A block-stacking gantry has two long beams on which its carriage rolls. Design the beam; we need 40 a year. Measure lengths from its front end and widths from its centre line.

- Three posts, 100 mm square, stand under it, centred at 50, 1,550 and 3,500 mm.
- At 0 and 3,550 mm it forms the outer corner with a cross beam 100 mm square, level with it. The cross beams' ends are cut at 45 degrees.
- On top lies a running rail 57 mm wide, centred 15 mm inboard. The right beam also has sensor bars 20 mm wide, centred 30 mm outboard, the left one cable brackets on its outer face.
- A 20 mm keeper rail lies along the inner face, centred 62 mm below the top.

Two wheels, 1,030 mm apart and 2.04 kN each, roll along it. Sag must stay under 2 mm. The air is damp and dusty.

The longest span is 1,950 mm, between the middle and rear posts. Two wheels of 2.04 kN at their worst place there give 1.08 kN m, taking the span as simply supported.

I use S235 square tube, 100 × 100 × 3 mm. Its section modulus is about 35,400 mm³, so the stress is 30 MPa, and the sag is about 1.1 mm. The outside size matches posts and cross beams, so all faces run flush for welding. It also gives the running rail and the sensor bar room side by side: together they take 83 mm.

Both ends are sawn at 45 degrees. The outer face is 3,550 mm long and the inner one 3,350 mm. The mitres close the tube against damp once the corners are welded, and no end caps are needed. There are no holes, because everything on the beam is welded to its faces.

CAD program (CadQuery, mm):

```python
"""Top beam. It lies along z with its middle at z = 0, so its front end is at z = -1775; its outer face looks to +x."""

import cadquery as cq

LENGTH = 3550
TUBE = 100
WALL = 3


def box_tube(w, h, wall, length):
    """Hollow section along z, from 0."""
    bore = (
        cq.Workplane("XY")
        .rect(w - 2 * wall, h - 2 * wall)
        .extrude(length)
        .edges("|Z")
        .fillet(wall)
    )
    return cq.Workplane("XY").rect(w, h).extrude(length).edges("|Z").fillet(2 * wall).cut(bore)


length = LENGTH
middle = (length - TUBE) / 2  # mitre height on the tube's axis

# 45 degree mitres at both ends, longest at the outer face
mitred = (
    cq.Workplane("XZ")
    .polyline(
        [
            (-TUBE, -middle + TUBE),
            (TUBE, -middle - TUBE),
            (TUBE, middle + TUBE),
            (-TUBE, middle - TUBE),
        ]
    )
    .close()
    .extrude(TUBE, both=True)
)

tube = box_tube(TUBE, TUBE, WALL, length).translate((0, 0, -length / 2)).intersect(mitred)

result = tube
```
